- Visible top of a round motor. It hides a steel ring and sheds drips and dust. It carries no working load and should be light.
- Heights are from the motor's mounting face.
- Steel ring beneath: 129.58 mm across, top face at 79.5 mm, with six M2.5 threads on an 86 mm circle.
- Housing rim below: 133.6 mm across, at 75.5 mm. It must not be touched.
- Turning flange in the middle: 78 mm across, from 77 to 85 mm. A table 78 mm or more across sits on it, so nothing may stand near 85 mm.
- Hands and cloths pass over it, so no screw head may stand proud.
- Quantity: 1,500 a year.

With no load to carry, the cover can be aluminium. Its 25 cm³ weigh about 0.13 kg less than in steel. It is turned from hollow bar, drilled, countersunk, painted black and labelled.

The top web is 2.5 mm thick and ends at 82 mm, 3 mm below the load face. A countersink of 5.7 mm takes 1.4 mm of that, which leaves 1.1 mm under each head, and the heads lie just below the surface. The bore of 79 mm leaves a running gap of 0.5 mm round the flange.

A skirt reaches down over the steel ring with 0.1 mm of play a side, which centres the cover. It stops 0.2 mm above the housing, so the cover rests on the ring and not on the rim. The outside narrows from 133.4 to 132.6 mm, and the top edge is rounded by 1.5 mm.

The cover carries a warning of heat. At rated torque in a room of 40 °C the housing reaches 102 °C, and the cover, screwed to the ring that is pressed into it, comes close to that and burns a hand at a touch. So a hot-surface sign (ISO 7010 W017) 15 mm high, on a label good for 120 °C, is stuck to the middle of the flat band outside the screws, which is 19 mm wide. A table more than about 95 mm across starts to hide it, so a second one of the same size is asked of the housing's designer, for the housing's side. Hands and cloths keep off until the motor has cooled.

The model, in build123d:

```python
"""Cover."""

from math import cos, radians, sin
from build123d import *

FINE_EDGE = 0.3
CLEAR = {2.5: 2.9, 3: 3.4, 4: 4.5}
SINK_D = 5.7
RIM_Z = 75.5
COVER_Z, COVER_TOP_Z, COVER_WEB = RIM_Z + 0.2, 82, 2.5
COVER_D, COVER_TOP_D, COVER_ROUND, COVER_BORE = 133.4, 132.6, 1.5, 79
COVER_PCD, COVER_SCREWS = 86, 6  # M2.5
RING_D = 129.5
RING_TOP_Z = COVER_TOP_Z - COVER_WEB
RING_PRESS, COVER_PLAY = 0.08, 0.2


def polar(r, angle):
    return r * cos(radians(angle)), r * sin(radians(angle))


def circle_of(pcd, count, start=0):
    return [polar(pcd / 2, start + 360 * k / count) for k in range(count)]


COVER_AT = circle_of(COVER_PCD, COVER_SCREWS)


def half_section(foot_z, *corners):
    """Half the section of a round piece, from (diameter, height) corners; the piece's origin lies at foot_z."""
    with BuildSketch(Plane.XZ) as section:
        Polygon(*[(d / 2, z - foot_z) for d, z in corners], align=None)
    return section.sketch


def rims(piece, foot_z, *corners):
    """The circular edges at these (diameter, height) corners."""
    return [e for e in piece.edges().filter_by(GeomType.CIRCLE) for d, z in corners
            if abs(2 * e.radius - d) < 1e-3 and abs(e.arc_center.Z + foot_z - z) < 1e-3]


def from_above(points, z):
    return Locations(*[(x, y, z) for x, y in points])


inner = RING_D + RING_PRESS + COVER_PLAY
with BuildPart() as cover:
    revolve(half_section(
        COVER_Z, (inner, COVER_Z), (COVER_D, COVER_Z), (COVER_TOP_D, COVER_TOP_Z), (COVER_BORE, COVER_TOP_Z),
        (COVER_BORE, RING_TOP_Z), (inner, RING_TOP_Z)), Axis.Z)
    fillet(rims(cover, COVER_Z, (COVER_TOP_D, COVER_TOP_Z)), COVER_ROUND)
    chamfer(rims(cover, COVER_Z, (inner, COVER_Z)), FINE_EDGE)
    with from_above(COVER_AT, COVER_TOP_Z - COVER_Z):
        CounterSinkHole(CLEAR[2.5] / 2, SINK_D / 2, counter_sink_angle=90)

# After painting, the hot-surface label goes on the flat band outside the screws
result = cover.part
```
